What keeps a desktop robot hand upright, and joins its drum to its controller? That is this part. It may take up 120 × 200 mm of desk.

Datum: the drum's axis, y to the rear. The drum, 75 mm across, stands on top, with M3 threads 32.5 mm out on both axes, each up to 0.15 off. A 92 × 68 mm circuit board, with holes on 84 × 60, stands on M3 posts somewhere before it; pupils work the knobs on it, and leads come down between the two. Underneath go four stick-on rubber feet, 16 across and 5 high. Screws come from below.

The hand weighs about 0.24 kg, its middle up to 20 mm to the side of the axis. It can hold 0.1 kg as far as 45 mm to the side. Nothing is clamped to the desk. The whole product must stay under 650 g, of which the rest takes about 430. 1,000 a year.

With 220 g left, steel of this size and thickness is out at about 410 g. A 3.04 mm plate of 5052-H32 weighs about 140 g. It is laser-cut and anodised, with 10 mm corners.

The plate is 100 mm wide and runs from 45 mm behind the drum's axis to 129 before it. That leaves 18.5 mm between drum and board for the leads.

The feet are meant to sit 39 mm to each side. A load held at 45 mm hangs 6 mm outside them: 0.1 × 9.81 × 6 = 6 N mm. The hand alone, 19 mm inside, holds against that with 45 N mm, before the base's own weight.

The board's front screws lie at y = −120, so the front feet go behind them, at −107, clear of their heads. The heads are 2.4 mm high and stay off the desk on 5 mm feet.

Holes for the drum are 3.5 mm, to take up the stray of its threads; those for the board are 3.2.

The model, in CadQuery:

```python
"""Foot plate."""

import cadquery as cq

PLATE = 3.04  # thickness
CLEAR = {2: 2.2, 2.5: 2.7, 3: 3.2}  # clearance holes
FOOT_W, FOOT_BACK, FOOT_FRONT, FOOT_R = 100, 45, -129, 10
PORT_R = 32.5  # the drum's threads, from its axis
PORT_HOLE = 3.5  # for drum threads that lie 0.15 off their places
BOARD_Y = -90
BOARD_SCREWS = [(x, y) for x in (-42, 42) for y in (-30, 30)]

foot = (
    cq.Workplane("XY")
    .center(0, (FOOT_BACK + FOOT_FRONT) / 2)
    .rect(FOOT_W, FOOT_BACK - FOOT_FRONT)
    .extrude(PLATE)
    .edges("|Z")
    .fillet(FOOT_R)
)
ports = (
    cq.Workplane("XY")
    .polarArray(PORT_R, 0, 360, 4)
    .circle(PORT_HOLE / 2)
    .extrude(PLATE)
)
screws = (
    cq.Workplane("XY")
    .pushPoints([(x, BOARD_Y + y) for x, y in BOARD_SCREWS])
    .circle(CLEAR[3] / 2)
    .extrude(PLATE)
)

result = foot.cut(ports).cut(screws)
```
